- Catch on the end of a drone's folding arm. A sprung bolt snaps in behind it and pulls the arm tight.
- Datum: the arm's flat end face and, normal to it, the axis of an M4 thread in an 8 mm wall. Behind that wall is a tube with cables.
- A picked shim, 6 mm outside and normally 0.2 mm thick, lies on the face to set the depth.
- The bolt comes up from below, 12 mm wide. Locked, its tooth's top is 3 mm below the axis, and it can drop 2.5 mm.
- The tooth's holding face leans 8° from upright, nearer the arm at the top. At 4.5 mm below the axis it is 4.9 mm from the arm's face.
- The tooth's entry ramp slopes 27°. The bolt's spine stands 9.7 mm from the arm's face.
- Pull: up to 93 N, at the catch's lower edge. Thousands of closings, wet and gritty.
- 600 a year.

A round catch works at any angle of its thread, so the shim alone sets its depth. That makes it a turned part, like a mushroom.

The head is 9 mm across and reaches 1.5 mm below the tooth's top; the bolt's 2.5 mm drop frees it. Its back is a cone of 8°, which lies along the bolt's wedge. The hook's edge is 4.7 mm from the collar's seat, so with the 0.2 mm shim it meets the wedge at 4.9 mm. The nose is a 27° cone that pushes the bolt down on closing. It ends 9.4 mm from the face, 0.3 mm short of the spine. The 4 mm neck clears the tooth by 1 mm.

A 6 mm collar seats on the shim, and the 7 mm thread stays inside the wall. Pulled off centre by 93 N, and lifted by the wedge with 93 × tan 8° = 13 N, the 3 mm thread relief sees about 200 MPa. The 420 stainless is hardened and tempered tough, mainly against wear. A sawn slot takes a screwdriver.

CAD program (CadQuery, mm):

```python
"""Strike. Its collar stands on z = 0, its thread points down; the back of its head is a cone that lies along the bolt's wedge."""

import math
import cadquery as cq

RELIEF, CORE_D = 1.3, 3  # behind a turned M4 thread
WEDGE = 8
RAMP = 27
STRIKE_HOOK = 4.7
STRIKE_LAND = 0.5
STRIKE_TIP = 9.2
STRIKE_THREAD = 7
STRIKE_COLLAR, STRIKE_COLLAR_H, STRIKE_NECK, STRIKE_HEAD = 6, 0.8, 4, 9
STRIKE_BACK = STRIKE_HOOK - (STRIKE_HEAD - STRIKE_COLLAR) / 2 * math.tan(math.radians(WEDGE))


def block(xs, ys, zs):
    size = [abs(p[1] - p[0]) for p in (xs, ys, zs)]
    return cq.Workplane("XY").box(*size).translate((sum(xs) / 2, sum(ys) / 2, sum(zs) / 2))


def turned(points):
    """A turned piece, from its half section as radius and height."""
    return cq.Workplane("XZ").polyline(points).close().revolve(360, (0, 0, 0), (0, 1, 0))


core, collar, neck, head = (d / 2 for d in (CORE_D, STRIKE_COLLAR, STRIKE_NECK, STRIKE_HEAD))
rim = STRIKE_HOOK + STRIKE_LAND
strike = turned([
    (0, -STRIKE_THREAD), (core, -STRIKE_THREAD), (2, 0.5 - STRIKE_THREAD), (2, -RELIEF), (core, -RELIEF), (core, 0),
    (collar, 0), (collar, STRIKE_COLLAR_H), (neck, STRIKE_COLLAR_H),
    (neck, STRIKE_BACK), (collar, STRIKE_BACK), (head, STRIKE_HOOK), (head, rim),
    (head - (STRIKE_TIP - rim) * math.tan(math.radians(RAMP)), STRIKE_TIP), (0, STRIKE_TIP),
])
strike = strike.cut(block((-head, head), (-0.4, 0.4), (STRIKE_TIP - 1.2, STRIKE_TIP)))  # for the screwdriver

result = strike
```
